Two opposed taper roller bearings carry the elbow of a robot arm. Each sits on a flanged shaft pushed in from outside, and how deep the shaft goes sets their preload. Castings vary, so the fitter must be able to set that depth to 0.05 mm without machining anything. Design the part that does it.

Measured from the shaft's axis:
- shaft 75 mm in diameter, flange 134 mm
- six M10 screws on a 105 mm circle, through the flange into a milled iron face
- space between flange and face: 0.7 to 1.3 mm

Each screw is drawn to 46 kN. Every swing of the robot pushes the shaft outward with up to 14 kN. The outer edge is exposed to washing water. Each arm has two such places, and we build 800 arms a year.

Depth is set by a flat ring under the flange, picked from a range in 0.05 mm steps. A thinner ring lets the shaft in further and raises the preload. The nominal thickness is 1 mm, in the middle of the space, so the fitter can go either way.

I use hard 301 stainless strip: it is rolled to an even thickness, and its open edge doesn't rust. The ring is laser-cut and then tumbled, since a burr would hold the flange off and falsify the setting.

The outside follows the flange at 134 mm. The 76 mm bore clears the shaft by 0.5 mm all round. Six 11 mm holes pass the screws and leave 9 mm of metal on both sides.

The screws press with 276 kN on about 9000 mm², or 31 MPa, so the ring doesn't yield. The 14 kN push is a twentieth of that clamping force and can't open the joint.

CAD program (OpenSCAD, mm):

```openscad
// Elbow shim.

$fn = 192;

shim = 1;  // under the flange of a shaft, picked in steps of 0.05 to preload its pair of taper roller bearings
clear = 11;  // clearance hole of an M10 screw

// elbow shaft
shaft_d = 75;
shaft_flange = 134;
shaft_circle = 105;

screws = 6;
eps = 0.01;

module ring(circle, count, start = 0) {
    for (k = [0 : count - 1])
        rotate(start + 360 * k / count)
            translate([circle / 2, 0])
                children();
}

difference() {
    cylinder(h = shim, d = shaft_flange);
    translate([0, 0, -eps]) {
        cylinder(h = shim + 2 * eps, r = shaft_d / 2 + 0.5);
        ring(shaft_circle, screws)
            cylinder(h = shim + 2 * eps, d = clear);
    }
}
```
